An outdoor cooling unit hangs on a control cabinet's wall. This piece closes its casing on the right and ties the other panels together. Heights run from the casing's underside, depths from its rear, in mm.
- Joined for good to its inner face: roof at height 1300, partition at depth 138, inner floor at height 440.
- Also joined there: three cover lugs, 24 high, at heights 41, 812 and 1275. They run forward past depth 345.
- Rear panel: M5 threads at depth 14, heights 14 to 1264 in steps of 250.
- Base pan: M5 threads at height 14, depths 176 and 304.
- Front fittings bear on a plane at depth 345. Their M5 screws sit 14 in from the outer face, at heights 69.5, 305.5, 335, 495, 655, 684.5, 782.5, 836, 900, 1070 and 1240.
- Lifting pull: 1000 N.
- Rain; edges safe to handle.
- 400 a year.

This wall is also part of the frame that the front fittings are screwed to. I make it from 1.2 mm DC01, laser-cut and bent, which needs no dedicated dies at 400 a year and spot-welds to roof, partition and floor. Spread over its depth, the lift puts only 1000 / (345 × 1.2) = 2.4 MPa into it.

A 24 mm flange along the front edge gives the fittings their plane. Its eleven 6.4 mm holes take pressed-in M5 nuts, so nobody has to hold a nut behind it.

The lugs must pass this flange, so it is broken for 30 mm at the middle one, 3 mm clear above and below. It also stops at heights 56 and 1260, short of the outer two.

Eight 6 mm holes along the rear and bottom edges give the M5 screws 0.5 mm of play all round. Cut edges are broken 0.2 mm by brushing. Powder goes on after welding, because spot welds need bare steel.

CAD program (FreeCAD, mm):

```python
"""Right side, flat on its outer face: x runs forward from the rear edge, y up from the underside, z into the casing.

RIGHT and REAR are only the names of the x and y axes here.
"""

import FreeCAD as App
import Part
from FreeCAD import Vector
import math

RIGHT = Vector(1, 0, 0)
REAR = Vector(0, 1, 0)
HEIGHT = 1300
SHEET = 1.2
CASE_DEPTH = 345  # from the cabinet wall to the seam of the front covers
FLANGE = 24
EDGE = 14  # from a panel's edge to its screws
REAR_SCREW_Z = [EDGE + 250 * k for k in range(6)]
BASE_SCREW_Y = (-176, -304)
BRUSHED = 0.2  # cut edges of sheet and tube that a hand can meet are broken so far before coating
M5_CLEAR = 6
M5_CLINCH = 6.4
COVER_SCREW_Z = (41, 812, 1275)
LUG_HEIGHT = 24
CONDENSER_SCREW_Z, SHELF_SCREW_Z = (900, 1070, 1240), 836
AMBIENT_Z = 495
FAN_PANEL_HEIGHT, FAN_PANEL_SCREWS = 350, (-160, 0, 160)
SHIELD_GAP = 0.5
SHIELD_STEP = 30
UPPER_SHIELD = 156
LOWER_SHIELD = 294


def shield_screws(height):
    return [EDGE, height - SHIELD_STEP - EDGE]


LOWER_SHIELD_AT, UPPER_SHIELD_AT = (AMBIENT_Z + s * (FAN_PANEL_HEIGHT / 2 + SHIELD_GAP) for s in (-1, 1))
FRONT_SCREW_Z = [AMBIENT_Z + z for z in FAN_PANEL_SCREWS] + [SHELF_SCREW_Z] + list(CONDENSER_SCREW_Z)
FRONT_SCREW_Z += [UPPER_SHIELD_AT + z for z in shield_screws(UPPER_SHIELD)]
FRONT_SCREW_Z += [LOWER_SHIELD_AT - z for z in shield_screws(LOWER_SHIELD)]


def flange(low, high, leg, t):
    """A square bend of inner radius t along y with its leg up z."""
    x = CASE_DEPTH
    k = math.sqrt(0.5)

    def at(px, pz):
        return Vector(px, low, pz)

    def bend(r):
        return Part.Arc(at(x - 2 * t, 2 * t - r),
                        at(x - 2 * t + r * k, 2 * t - r * k),
                        at(x - 2 * t + r, 2 * t)).toShape()

    def line(a, b):
        return Part.LineSegment(a, b).toShape()

    profile = Part.Wire([
        line(at(x - 3 * t, 0), at(x - 2 * t, 0)),
        bend(2 * t),
        line(at(x, 2 * t), at(x, leg)),
        line(at(x, leg), at(x - t, leg)),
        line(at(x - t, leg), at(x - t, 2 * t)),
        bend(t),
        line(at(x - 2 * t, t), at(x - 3 * t, t)),
        line(at(x - 3 * t, t), at(x - 3 * t, 0)),
    ])
    return Part.Face(profile).extrude(REAR * (high - low))


def folded(t, runs, leg):
    """A web on z = 0 with relieved flanges (from, to) that rise from its front edge."""
    panel = Part.makeBox(CASE_DEPTH, HEIGHT, t)
    for low, high in runs:
        relief = Part.makeBox(6 * t, high - low + 2 * t, 3 * t, Vector(CASE_DEPTH - 3 * t, low - t, -t))
        panel = panel.cut(relief)
    return panel.fuse([flange(low, high, leg, t) for low, high in runs]).removeSplitter()


def cut_outline(panel, t, leg):
    """The cut edges round both sides of a panel: all edges but the bends' seams and the corners through the sheet."""
    cut = []
    for edge in panel.Edges:
        c = edge.CenterOfMass
        # where a bend runs into the web or the leg
        seam = abs(c.x - (CASE_DEPTH - 2 * t)) < 0.01 or abs(c.z - 2 * t) < 0.01
        # corners that run through the thickness of the sheet
        through = abs(c.z - t / 2) < 0.01 or (abs(c.z - leg) < 0.01 and edge.Length < 2 * t)
        if not seam and not through:
            cut.append(edge)
    return cut


def side_panel(edge_break):
    """The front flange is broken where the cover lugs pass."""
    gap = LUG_HEIGHT / 2 + 3
    runs = [(low + gap, high - gap) for low, high in zip(COVER_SCREW_Z, COVER_SCREW_Z[1:])]
    panel = folded(SHEET, runs, FLANGE)
    panel = panel.makeChamfer(edge_break, cut_outline(panel, SHEET, FLANGE))
    holes = [Part.makeCylinder(M5_CLEAR / 2, 10, Vector(EDGE, z, -5)) for z in REAR_SCREW_Z]
    holes += [Part.makeCylinder(M5_CLEAR / 2, 10, Vector(-y, EDGE, -5)) for y in BASE_SCREW_Y]
    holes += [Part.makeCylinder(M5_CLINCH / 2, 10, Vector(CASE_DEPTH - 5, z, EDGE), RIGHT) for z in FRONT_SCREW_Z]
    return panel.cut(holes)


result = side_panel(BRUSHED)
Part.show(result)
```
